A robot's track gearbox needs its second-stage pinion. It sits on a 12 mm hex shaft and drives a steel wheel of 52 teeth, module 1.25, pressure angle 20 degrees, with its axis 46.875 mm away.

Take the wheel's first face as 0; its teeth run from there to 14 mm. On the pinion's shaft another gear ends at -1 mm, and a bearing flange begins at 32.5 mm. The pinion must not wander along the shaft.

Two motors feed the shaft, and at stall they put 17 N m through the pinion, in either direction. The robot reverses and brakes hard through a whole match, with only grease on the teeth. Two are needed each year.

The centre distance fixes the tooth count: 2 x 46.875 / 1.25 - 52 = 23. At 17 N m the teeth carry 17 / 0.0144 = 1.18 kN. Over the wheel's 14 mm, with a form factor of 0.33, that is 205 MPa at the root, so the pinion is C45 steel with hardened teeth.

The teeth are 16 mm wide. The extra 2 mm on the hub side keep the wheel's whole face covered if the pinion sits a little toward the other gear.

A broached hex bore, 12.06 mm across flats, carries the torque. An M5 set screw in the hub only keeps the pinion in place. The hub is 24 mm across, less than the 25.6 mm root diameter, so the hob runs out over it. With 9 mm of hub the pinion is 25 mm long and stops well short of the bearing. Both mouths of the bore are countersunk for easy fitting.

The part in CadQuery (millimetres):

```python
"""Cluster pinion."""

from math import acos, cos, degrees, pi, radians, sin, tan
import cadquery as cq


def polar(radius, angle, about=(0, 0)):
    return (about[0] + radius * cos(radians(angle)), about[1] + radius * sin(radians(angle)))


HEX_BORE = 12.06
HEX_MOUTH = 14.6
LEAD_IN = 0.5
MODULE, BACKLASH, CLUSTER_PINION = 1.25, 0.1, 23
SECOND_STAGE_W = 14
HUB_D = 24
HUB_L = 9


def countersunk(d):
    """A 90 degree lead-in that is d across at z = 0 and narrows upwards."""
    profile = [(0, 0), (d / 2, 0), (d / 2 - 2, 2), (0, 2)]
    return cq.Workplane("XZ").polyline(profile).close().revolve(360, (0, 0), (0, 1))


def gear_outline(module, teeth):
    """Involute teeth of 20 degrees with a tooth on the x axis."""
    pitch_r = module * teeth / 2
    base_r, tip_r, root_r = pitch_r * cos(radians(20)), pitch_r + module, pitch_r - 1.25 * module

    def half_tooth(r):
        pressure = acos(min(base_r / r, 1))
        return degrees((pi * module / 2 - BACKLASH) / (2 * pitch_r) + tan(radians(20)) - radians(20) - tan(pressure) + pressure)

    low_r = max(base_r, root_r + 0.3 * module)
    toe = half_tooth(low_r) + degrees(0.2 * module / root_r)
    low, mid, tip = [half_tooth(r) for r in (low_r, pitch_r, tip_r)]
    outline = cq.Workplane("XY")
    for k in range(teeth):
        a = 360 * k / teeth
        start = polar(root_r, a - toe)
        outline = outline.lineTo(*start) if k else outline.moveTo(*start)
        outline = (
            outline.lineTo(*polar(low_r, a - low))
            .threePointArc(polar(pitch_r, a - mid), polar(tip_r, a - tip))
            .lineTo(*polar(tip_r, a + tip))
            .threePointArc(polar(pitch_r, a + mid), polar(low_r, a + low))
            .lineTo(*polar(root_r, a + toe))
        )
    return outline.close()


# module, teeth, face width, hub diameter, hub length, set screw
module, teeth, width, hub_d, hub_l, screw = MODULE, CLUSTER_PINION, SECOND_STAGE_W + 2, HUB_D, HUB_L, 5
length = width + hub_l

hub = (
    cq.Workplane("XY", origin=(0, 0, width))
    .circle(hub_d / 2)
    .extrude(hub_l)
    .faces(">Z")
    .edges()
    .chamfer(LEAD_IN)
)
screw_hole = cq.Workplane("XZ", origin=(0, 0, width + hub_l / 2)).circle(screw / 2).extrude(-hub_d / 2)
# corners on the x axis and flats facing y
hex_bore = cq.Workplane("XY").polygon(6, HEX_BORE / cos(radians(30))).extrude(length)
mouth = countersunk(HEX_MOUTH)

result = (
    gear_outline(module, teeth)
    .extrude(width)
    .union(hub)
    .cut(screw_hole)
    .cut(hex_bore)
    .cut(mouth)
    .cut(mouth.mirror("XY").translate((0, 0, length)))
)
```
